A toothed rubber-like track on a pool robot needs an idler at the top of its loop, turning at about 90 rpm under up to 40 N, in gritty water. Along the wheel's axis, measured from a flat boss on the chassis, a fixed post, 8.5 mm in diameter at the boss and 8 mm near its tip, reaches out to 14.3 mm; the side plate's post starts at 12.3 mm, 11 mm in diameter and growing to 11.5 mm at 36.3 mm, and ribs surround it from 38.8 mm. The track runs from 6.8 to 34.8 mm with its tooth tips 9.5 mm from the axis, and must not drift toward the chassis, whose deck is 21.5 mm above the axis. Past two of the robot's four such wheels runs a drive belt, from 5.8 to 14.8 mm, with its back 14.5 mm from the wheel's axis. Yearly need: 80,000.

The two posts already make an axle, so the wheel runs on them directly and needs no bearing. Acetal slides on plastic in water, and 40 N at 90 rpm is light work.

The tread is about 19 mm in diameter, to meet the tooth tips, and carries the track's full width. Its long bore follows the side plate's tapered post with 0.45 mm of clearance all along, enough for fine grit to wash through. Further in, a short land of 8.5 mm bore runs round the chassis post. It stops 0.3 mm from the end of the larger post, and the wheel's other face stops 0.3 mm from the boss. So the wheel is trapped once the plate is on, without a clip.

A 36 mm flange on the chassis side stands 1.5 mm from the track's edge and guides it. It can come no nearer, for it ends 0.5 mm short of the drive belt, or 0.2 mm when the wheel has slid outward by its play. It is hollowed to a 2.5 mm web to keep the moulding even.

The model, in CadQuery:

```python
"""Guide wheel. z runs along its axis, outward from the robot's middle; the face of the chassis boss, from which the brief measures, is at z = 161.7."""

import math
import cadquery as cq

FINE = 0.6  # degrees: on ribs, bosses and bores
GUIDE_D = 19
GUIDE_FLANGE = 36
GUIDE_X = (162, 167, 198)
POST_END = 176
POST_D = 8


def lean(height, angle=FINE):
    return abs(height) * math.tan(math.radians(angle))


PLATE_POST = (11, POST_END - 2)  # diameter and place of the tips of the side plate's posts

face, back, end = GUIDE_X
floor = face + 2.5  # of the recess in the flange
web = (PLATE_POST[1] - 2.8, PLATE_POST[1] - 0.3)
flange_r = GUIDE_FLANGE / 2
recess_r = (GUIDE_FLANGE - 4.5) / 2
hub_r = (GUIDE_D + 0.2) / 2
socket_r = (PLATE_POST[0] + 0.45) / 2
mouth_r = (PLATE_POST[0] + 2.9) / 2
bore_r = 12.5 / 2
hole_r = (POST_D + 0.5) / 2

# half section: x is the radius, y runs along the axis
profile = [
    (flange_r - lean(back - face), face),
    (flange_r, back),
    (recess_r, back),
    (recess_r - lean(back - floor, 3), floor),
    (hub_r, floor),
    (hub_r - lean(end - floor), end),
    (mouth_r, end),
    (mouth_r - 0.6, end - 0.6),
    (socket_r + lean(end - 0.6 - web[1]), end - 0.6),
    (socket_r, web[1]),
    (hole_r, web[1]),
    (hole_r, web[0]),
    (bore_r - lean(web[0] - face), web[0]),
    (bore_r, face),
]

wheel = (
    cq.Workplane("XZ")
    .polyline(profile)
    .close()
    .revolve(360, (0, 0), (0, 1))
    .faces("<Z")
    .edges(cq.selectors.RadiusNthSelector(-1))
    .fillet(1.2)
)

result = wheel
```
